Under each fork of a pallet truck, two load rollers sit in a rocking frame. This pin is the frame's pivot in the support leg. Distances are from the leg's middle.

- The leg has two steel bars, from 47.6 to 63.5 mm on each side, with reamed 20 mm bores in line.
- Two rocker plates, 9.5 mm thick, stand 0.6 mm inside the bars. Their bushes have a 20.02 mm bore when fitted.
- The frame swings ±5° and carries 7.1 kN, half on each plate.
- The outer bar has an upright 6 mm hole through the pivot axis, 55.6 mm out.
- A fork comes down past the leg's sides, so nothing may stand out from them.
- Floor dust and damp; 600 a year.

With the plates so close to the bars, the pin is short in bending. Each side carries 3.55 kN over 13.3 mm between the middles of bar and plate. That is 47 N m, or 60 MPa in a 20 mm pin, which plain C45 takes without hardening.

I turn it to 19.954 mm from bar, and 8 µm of zinc all round brings it to 19.97. It slides into the reamed bores with 0.03 mm and runs in the bushes with 0.05. At 126 mm long it ends 0.5 mm inside each face of the leg, so a descending fork can't land on it. Chamfers of 0.6 mm help it through the bushes.

A single 6 mm cross hole, 55.6 mm from the middle, takes a spring pin. It lies in the outer bar, beyond the rocker plates, and stops the pivot from turning or creeping out. Zinc plating keeps off rust.

The model, in CadQuery:

```python
"""Bogie pin. Ends just inside the leg, so that the fork can't land on it.
The origin is in the leg's middle. z runs outward along the pin, and y is upright in the truck."""

import cadquery as cq

LEG_BAR = (15.875, 60.325)
LEG_GAP = 95.25
PIN_D = 20
LOCK_PIN = 6
LEG_W = LEG_GAP + 2 * LEG_BAR[0]
PIN_HALF = LEG_W / 2 - 0.5
LOCK_PIN_X = (LEG_W - LEG_BAR[0]) / 2

r = (PIN_D - 0.03) / 2
pin = cq.Workplane("XY").circle(r).extrude(PIN_HALF, both=True).faces("<Z or >Z").edges().chamfer(0.6)

cross_hole = (
    cq.Workplane("XZ", origin=(0, 0, LOCK_PIN_X))
    .circle(LOCK_PIN / 2)
    .extrude(PIN_D, both=True)
)

result = pin.cut(cross_hole)
```
